This sheet forms the rotor core of a four-pole induction motor; the core is 52 mm long. It turns in a stator bore of 45 mm with an air gap of 0.3 mm, where the field peaks at 0.68 T. The shaft's seat is 12.05 mm, and the core is pressed on to it.

An aluminium-alloy cage is cast through the stack: 34 bars of 12 mm² each, joined by a ring at either end. The bars should lie close under the rim, but the molten metal must not break out there. The gap has to be even all round once the rotor runs in its bearings. With 8,000 motors a year, plan for 832,000 sheets.

The volume settles on a progressive die, and the alternating field on electrical steel: M400-50A, 0.5 mm thick, 104 to a core.

Each bar's slot tapers from 2.1 mm near the rim to 1 mm at its foot. That gives 12 mm² and leaves teeth about 1.7 mm wide along their whole length, so none has a narrow throat. They carry 0.68 × 4.1/1.7 = 1.6 T.

The slots are closed, which keeps the casting metal in. The finished bridge over each is only 0.25 mm, because a thick one would let flux leak past the bar. A bridge thinner than the sheet is hard to punch, so the sheet is blanked 0.3 mm a side oversize, with 0.55 mm there. After casting, the rim is ground to 44.4 mm between the shaft's journals, which also makes the gap even. The 12 mm bore gives the press fit.

CAD program (CadQuery, mm):

```python
"""Rotor lamination."""

import math
import cadquery as cq


def polar(radius, angle):
    return (radius * math.cos(math.radians(angle)), radius * math.sin(math.radians(angle)))


LAM_T = 0.5
STATOR_BORE = 45
AIR_GAP = 0.3
BARS = 34
ROTOR_D = STATOR_BORE - 2 * AIR_GAP
BRIDGE = 0.25
BAR_FOOT_W, BAR_HEAD_W, BAR_FROM = 1, 2.1, 14.6  # tapered bars of 12 mm2 between parallel teeth, sized for the alloy's 23 % IACS
BAR_TO = ROTOR_D / 2 - BRIDGE - BAR_HEAD_W / 2
CORE_BORE = 12


def bar_outline():
    foot_r, head_r = BAR_FOOT_W / 2, BAR_HEAD_W / 2
    normal = 90 + math.degrees(math.asin((head_r - foot_r) / (BAR_TO - BAR_FROM)))
    foot = cq.Vector(BAR_FROM, 0) + cq.Vector(*polar(foot_r, normal))
    head = cq.Vector(BAR_TO, 0) + cq.Vector(*polar(head_r, normal))
    return (
        cq.Workplane("XY")
        .moveTo(foot.x, foot.y)
        .lineTo(head.x, head.y)
        .threePointArc((BAR_TO + head_r, 0), (head.x, -head.y))
        .lineTo(foot.x, -foot.y)
        .threePointArc((BAR_FROM - foot_r, 0), (foot.x, foot.y))
        .close()
    )


bar = bar_outline().extrude(LAM_T).val()
bars = cq.Workplane("XY").polarArray(0, 0, 360, BARS).eachpoint(lambda loc: bar.moved(loc))

lamination = (
    cq.Workplane("XY")
    .circle(ROTOR_D / 2)
    .circle(CORE_BORE / 2)
    .extrude(LAM_T)
    .cut(bars)
)

result = lamination
```
